The safety scanner at the front of a mobile robot needs something firm under it, because a tilted scanner looks at the floor or over people's feet.

Measure up from the frame's floor and forward from the wheel axle. The scanner sits in a sheet-metal tray whose underside is 127.5 mm up. Its four M4 threads point down through the tray, in a 44 mm square centred 509 mm forward on the centreline. The floor has M5 threads at 483 and 527 mm forward, 98 mm either side of the centreline.

A radio already stands on the floor below: 108 mm across the robot, 45 mm along it and 26 mm high, centred 504 mm forward, with cables on top. Another unit ends at 468 mm, and the front rim begins at 548 mm. Allow for a 100 N sideways knock at tray height. 200 a year.

The radio occupies the spot right under the scanner, so the stand has to be a bridge. A hat section in 3 mm DC01, laser-cut and folded four times, spans it with 150 mm between the legs. That clears the radio by 21 mm at each side and leaves nearly 100 mm above it for cables.

Along the robot the stand is 68 mm long, from 471 to 539 mm, between the neighbouring unit and the rim. Its top is 127.5 mm up, flush under the tray, so four M4 screws from below clamp stand, tray and scanner together. Their holes lie 4 mm ahead of the stand's middle, to suit the scanner.

Lengthwise the legs are wide plates and very stiff. The weak way is across. A 100 N knock, shared by two legs and with no help from the feet, bends each with about 6.3 Nm at the top. With 102 mm³ of section modulus that is some 62 MPa. The feet turn outward, where a driver reaches them.

CAD program (CadQuery, mm):

```python
"""Scanner stand. X runs forward from the stand's middle, 505 mm ahead of the wheel axle; Z runs up from the frame's floor."""

import cadquery as cq


def corners(x, y):
    return [(a * x, b * y) for a in (1, -1) for b in (-1, 1)]


CLEAR = {3: 3.4, 4: 4.5, 5: 5.5, 6: 6.6, 8: 9, 10: 11, 12: 13.5}  # clearance holes
GROUND = 25
SKIN = 1.5
POCKET_Z = 160
SCANNER_X = 513
SCANNER_HOLES = 22
BASE_T = 6
FLOOR = GROUND + BASE_T
STAND_X, STAND_L, STAND_Y, STAND_T, STAND_SCREWS = 505, 68, 78, 3, corners(22, 98)


def moved(points, x=0, y=0):
    return [(a + x, b + y) for a, b in points]


half, top, foot = STAND_Y - STAND_T, POCKET_Z - SKIN - STAND_T - FLOOR, STAND_SCREWS[1][1] + 12

stand = (
    cq.Workplane("YZ")
    .polyline([
        (-foot, 0), (-half, 0), (-half, top), (half, top), (half, 0), (foot, 0),
        (foot, STAND_T), (STAND_Y, STAND_T), (STAND_Y, top + STAND_T),
        (-STAND_Y, top + STAND_T), (-STAND_Y, STAND_T), (-foot, STAND_T),
    ])
    .close()
    .extrude(STAND_L / 2, both=True)
)

# inside of the bends, then outside
stand = (
    stand.edges("|X")
    .filter(lambda e: abs(e.Center().y) < foot - 1 and STAND_T - 0.1 < e.Center().z < top + 0.1)
    .fillet(STAND_T)
)
stand = (
    stand.edges("|X and (<Z or >Z)")
    .filter(lambda e: abs(e.Center().y) < foot - 1)
    .fillet(2 * STAND_T)
)

screw_holes = cq.Workplane("XY").pushPoints(STAND_SCREWS).circle(CLEAR[5] / 2).extrude(STAND_T)
scanner_holes = (
    cq.Workplane("XY")
    .workplane(offset=top)
    .pushPoints(moved(corners(SCANNER_HOLES, SCANNER_HOLES), SCANNER_X - STAND_X - 4))
    .circle(CLEAR[4] / 2)
    .extrude(STAND_T)
)

result = stand.cut(screw_holes).cut(scanner_holes)
```
